- Holds the top of a sweeper's ABS side panel to the frame. The panel must pull off and push on sideways, without tools at this edge.
- Datum: front stud (0, 0), on top of a steel rail, z = 0; x points outward.
- Studs at y = 0 and 780: shoulder 10 mm in diameter, with a 20 mm head whose underside is at z = 8.3.
- The panel's inner face, to which this part is bonded, curves from about x = 128 at the front stud to x = 162 at the rear one.
- A 30 mm square connector is bonded underneath at (80, -10).
- Between the studs the flange of an electronics box is screwed on the rail, from y = 150 to 550. It reaches out to x = 15 and, with its screws, up to z = 12.
- Load: 400 N inward on the panel. Temperature 20 K either side of assembly.
- Two per machine, 400 a year.

I rout it from 8 mm ABS sheet, so that it grows with the panel it is bonded to. Under the studs' heads that leaves 0.3 mm of play.

The outer edge follows the panel over 980 mm. Two tongues, 64 mm wide at their ends, reach in to the studs, and between them the rib is cut back to clear the electronics box and to save material.

Each tongue has two spring fingers. Their throat is 8.6 mm wide, so a 10 mm stud spreads each finger by 0.7 mm. They are 11.6 mm thick and bend over about 34 mm: 3 x 11.6 x 0.7/(2 x 34²) is 1 % strain, which ABS bears repeatedly. A tapered mouth guides the stud in.

The fingers also yield along the panel. Over 20 K, 780 mm of ABS grows 1.2 mm, or 0.6 mm at each stud. The connector sits on solid sheet, outboard of the finger slots.

The model, in build123d:

```python
"""Top rib, drawn in the machine's axes: the front stud, the brief's datum, is at (285, -480). z = 0 is the rail's top, as in the brief."""

import functools
from build123d import *

SIDES = (1, -1)
WALL = 4
BOND = 0.1
HULL = [(60, 462, 436, 446, -772, 845), (440, 470, 446, 450, -797, 852), (820, 463, 430, 444, -769, 852), (1130, 450, 400, 433, -734, 848), (1440, 430, 358, 412, -690, 816)]
NOSE_SAG, TAIL_SAG, NOSE_R, TAIL_R = 85, 90, 135, 80


def plan(z, half, nose, tail, front, rear, inset):
    y0, y1 = front + NOSE_SAG, rear - TAIL_SAG
    with BuildSketch() as outline:
        with BuildLine():
            ThreePointArc((-nose, y0), (0, front), (nose, y0))
            ThreePointArc((nose, y0), (half, 100), (tail, y1))
            ThreePointArc((tail, y1), (0, rear), (-tail, y1))
            ThreePointArc((-tail, y1), (-half, 100), (-nose, y0))
        make_face()
        fillet([v for v in outline.vertices() if v.Y < 0], NOSE_R)
        fillet([v for v in outline.vertices() if abs(v.Y - y1) < 0.01], TAIL_R)
        if inset:
            offset(amount=-inset)
    return outline.sketch.wire().moved(Pos(0, 0, z))


@functools.cache
def hull(inset=0):
    """The body's outer form, or the same form so far further in."""
    return Solid.make_loft([plan(*row, inset) for row in HULL])


RIB_T = 8
KEEPER_D = 10
THROAT = 8.6
FINGER = 8
FINGER_L = 30
TOP_MOUNTS = (-480, 300)


def rib(form, level, corners, openings):
    under, over = [section(form(WALL + BOND), Plane.XY.offset(z)).moved(Pos(0, 0, -z)) for z in (level, level + RIB_T)]
    with BuildPart() as part:
        with BuildSketch():
            Polygon(*corners, align=None)
            add(under, mode=Mode.INTERSECT)
            add(over, mode=Mode.INTERSECT)
            for opening in openings:
                add(opening, mode=Mode.SUBTRACT)
        extrude(amount=RIB_T, dir=(0, 0, 1))
    return part.part


def catch(x, y):
    """Two fingers whose throat snaps inward over a stud."""
    r, throat = KEEPER_D / 2 + 0.1, THROAT / 2
    half = [(x - 17, throat + 4), (x - 6, throat), (x - 2.9, throat), (x - 1.5, r), (x + r, r), (x + r, 1.5), (x + FINGER_L, 1.5)]
    with BuildSketch() as outline:
        Polygon(*[(u, y - v) for u, v in half], *[(u, y + v) for u, v in half[::-1]], align=None)
        with Locations(*[(x, y + s * (r + FINGER + 2)) for s in SIDES]):
            SlotCenterToCenter(2 * FINGER_L, 4)
    return outline.sketch


POST_X = 285
TOP_Z = 1120

a, b = TOP_MOUNTS
corners = [(372, -580), (500, -580), (500, 400), (405, 400), (270, b + 32), (270, b - 32), (408, b - 80), (385, a + 80), (270, a + 32), (270, a - 32)]

result = rib(hull, TOP_Z, corners, [catch(POST_X, y) for y in TOP_MOUNTS])
```
